A toy puppy's rump is swung by a slotted lever, and this part drives the lever. Heights start at its clutch face, z = 0.

- Lever: acetal, pivoted 9 mm from this part's axis, to swing 9.6° each way. Its underside is at z 3.3 mm. The slot is a V with sides 40° from upright, 2.95 mm wide at z 3.1.
- If a hand forces the lever at the end of its swing, with about 12 N at the slot, the lever must be able to spring up over the drive.
- Gearbox roof: from z 1.9 to 3.1, with a round hole of 6.32 mm as the bearing.
- Gear below: eight face teeth, 0.45 mm high, 35° flanks, radii 2.4 to 3.6 mm. It slips at 9 to 13 mN m.
- Shaft: 2 mm steel, knurled to 2.08, ending at z 2.2.
- 146 rpm, greased; 100,000 pieces yearly.

A swing of 9.6° at 9 mm needs a throw of 9 × sin 9.6° = 1.5 mm. The pin there is a cone, 2.9 mm across at its foot, 1.1 mm high and sloped at 40° to match the slot. A straight pin would hold the lever fast when a hand forces it at the end of its swing; the cone lifts it instead.

The hub is 6.2 mm across and turns in the roof's hole with 0.12 mm of play. It ends flush with the roof at z 3.1, and the cone's foot stays within it: 1.5 + 1.45 = 2.95 mm against a radius of 3.1.

Below the roof a disc of 8.4 × 1.7 mm takes the clutch. Its eight pockets are 0.5 mm deep and open to the rim, so no tooth can wedge by its end.

The bore is 1.99 mm for the knurl and blind at 2.2 mm, which stops the press. PA6 runs against the acetal gear and lever. It is injection moulded, parted at the clutch face.

The part in CadQuery (millimetres):

```python
"""Crank."""

import math
import cadquery as cq

THIN = 1.2  # legs, gearbox and ribs
THROW = 1.5
CRANK_HUB = 6.2
CRANK_DISC = 8.4
CRANK_PIN, CRANK_PIN_H, CRANK_CONE = 2.9, 1.1, 40  # a cone: forced at dead centre, it lifts the lever's tongue and leaves the slot unharmed
GEAR_Z = 43.2
GEAR_W = 2.2
CLUTCH_TEETH, CLUTCH_H, CLUTCH_RAMP, CLUTCH_R = 8, 0.45, 35, (2.4, 3.6)
ROOF_Z = 47.3  # inside of the gearbox's cover
CRANK_SHAFT = (2, 14)
GEARBOX_TOP = ROOF_Z + THIN


def bore(d, length, lead):
    """A straight hole with a lead-in at its mouth."""
    profile = [(0, 0), (d / 2 + lead, 0), (d / 2, lead), (d / 2, length), (0, length)]
    return cq.Workplane("XZ").polyline(profile).close().revolve(360, (0, 0), (0, 1))


def clutch_teeth(radii, height):
    """A ring of face teeth that stand on z = 0 and widen with the radius; longer and higher, they are the pockets."""
    slope, middle = math.tan(math.radians(CLUTCH_RAMP)), sum(CLUTCH_R) / 2

    def section(r):
        low, high = [(0.15 + (CLUTCH_H - z) / slope) * r / middle for z in (-0.05, height)]
        points = [(r, low, -0.05), (r, high, height), (r, -high, height), (r, -low, -0.05)]
        return cq.Wire.makePolygon([cq.Vector(*p) for p in points], close=True)

    tooth = cq.Workplane(obj=cq.Solid.makeLoft([section(r) for r in radii], True))
    return [tooth.rotate((0, 0, 0), (0, 0, 1), 360 * (k + 0.5) / CLUTCH_TEETH) for k in range(CLUTCH_TEETH)]


def clutch_pockets():
    """They are open to the rim, so that no tooth can wedge by its end."""
    return clutch_teeth((CLUTCH_R[0] - 0.3, CRANK_DISC / 2 + 0.1), CLUTCH_H + 0.05)


def pin_width(z):
    """The diameter of the crank's pin, z above its foot."""
    return CRANK_PIN - 2 * z * math.tan(math.radians(CRANK_CONE))


def make_crank():
    disc, hub = ROOF_Z - 0.2 - GEAR_Z - GEAR_W, GEARBOX_TOP - GEAR_Z - GEAR_W
    pin = cq.Solid.makeCone(CRANK_PIN / 2, pin_width(CRANK_PIN_H) / 2, CRANK_PIN_H, cq.Vector(THROW, 0, hub))
    crank = (
        cq.Workplane("XY")
        .circle(CRANK_DISC / 2)
        .extrude(disc)
        .faces(">Z")
        .workplane()
        .circle(CRANK_HUB / 2)
        .extrude(hub - disc)
        .faces(">Z")
        .edges()
        .chamfer(0.12)
        .union(cq.Workplane(obj=pin))
    )
    for pocket in clutch_pockets():
        crank = crank.cut(pocket)
    return crank.cut(bore(CRANK_SHAFT[0] - 0.01, hub - 0.9, 0.2))


result = make_crank()
```
